A robot's gripper closes two jaws with one pinion between two racks. Design the rack; both jaws use the same piece, turned half round, so 400 a year.

The pinion is alloy steel with 18 teeth of module 1, 20 degrees, 8 mm wide. Datum: its centre, and x = 0 at its near face, with the jaw shut and y along the travel. To open, the jaw and your part move 42 mm toward -y.

The jaw's carrier plate lies at x 9 and has countersunk M3 holes at y -13 and -22, z 12. The other jaw's carrier also slides past at x 9, over the +y side. A guide block runs alongside from z 17 outward. Each jaw is pushed with up to 83 N, many times an hour, with little grease.

The teeth must mesh at both ends of the 42 mm travel. I cut them from about y -7 to 48, which leaves at least 6 mm of toothed length beyond the pinion's centre line each way.

The bar is 8 mm wide like the pinion, and 77 mm long. Its back is at z 16.4, which clears the guide block by 0.6 mm and leaves about 6 mm of metal behind the teeth. Only the foot, from y -27 to -8, is 9 mm wide, so it seats on its own carrier while the rest passes 1 mm under the other one. The foot has two M3 threads.

Strength is easy: 83 N on an 8 mm wide tooth of module 1 is about 26 MPa. Wear matters more, so the bar is 7075, milled and tapped, with the teeth then cut. They run bare on the steel pinion, so their wear is to be tested. Steel would last longer but add mass at the end of the arm. The tooth gaps are cut 0.06 mm wide of nominal for backlash.

CAD program (FreeCAD, mm):

```python
"""Rack. The pinion's near face, x = 0 in the brief, lies at x = 64 here; y and z are the brief's."""

import math
import FreeCAD as App
import Part
from FreeCAD import Vector

X = Vector(1, 0, 0)
OUTPUT_PROUD = 1
GRIP_FACE = 58
GRIP_CUP_END = 2
FRAME_X = GRIP_FACE - OUTPUT_PROUD + GRIP_CUP_END
FRAME_T = 4
SLIDE_X = FRAME_X + FRAME_T
RUNNER_H = 10
CARRIER_X = SLIDE_X + RUNNER_H
GEAR_MODULE = 1
PINION_TEETH = 18
BACKLASH = 0.06
PRESSURE_ANGLE = 20
GEAR_W = 8
PINION_R, GEAR_X = GEAR_MODULE * PINION_TEETH / 2, SLIDE_X + 1
RACK_FROM, RACK_TO, RACK_TAIL, RACK_BACK, RACK_GAPS = -27, 50, -8, 16.4, range(-2, 16)
RACK_SCREWS = [(-13, 12), (-22, 12)]


def both(half):
    """A whole outline from its right half."""
    return [*half, *[(-x, y) for x, y in reversed(half)]]


def block(x0, x1, y0, y1, z0, z1):
    return Part.makeBox(x1 - x0, y1 - y0, z1 - z0, Vector(x0, y0, z0))


def holes(points, out, d, depth):
    """Holes in a face that looks along out."""
    return [Part.makeCylinder(d / 2, depth, p, -out) for p in points]


def rack_blank():
    bar = block(GEAR_X, GEAR_X + GEAR_W, RACK_FROM, RACK_TO, PINION_R - GEAR_MODULE, RACK_BACK)
    bar = bar.fuse(block(GEAR_X, CARRIER_X, RACK_FROM, RACK_TAIL, PINION_R - GEAR_MODULE, RACK_BACK))
    bar = bar.removeSplitter()
    return bar.cut(holes([Vector(CARRIER_X, y, z) for y, z in RACK_SCREWS], X, 3, RUNNER_H))


lean, half = math.tan(math.radians(PRESSURE_ANGLE)), (math.pi * GEAR_MODULE / 2 + BACKLASH) / 2
profile = both([(half - h * lean, h) for h in (-1.25 * GEAR_MODULE, 1.25 * GEAR_MODULE)])
gaps = []
for k in RACK_GAPS:
    points = [Vector(GEAR_X, k * math.pi * GEAR_MODULE + y, PINION_R + z) for y, z in profile]
    face = Part.Face(Part.makePolygon(points + points[:1]))
    gaps.append(face.extrude(X * RUNNER_H))
rack = rack_blank().cut(gaps)

result = rack.removeSplitter()
Part.show(result)
```
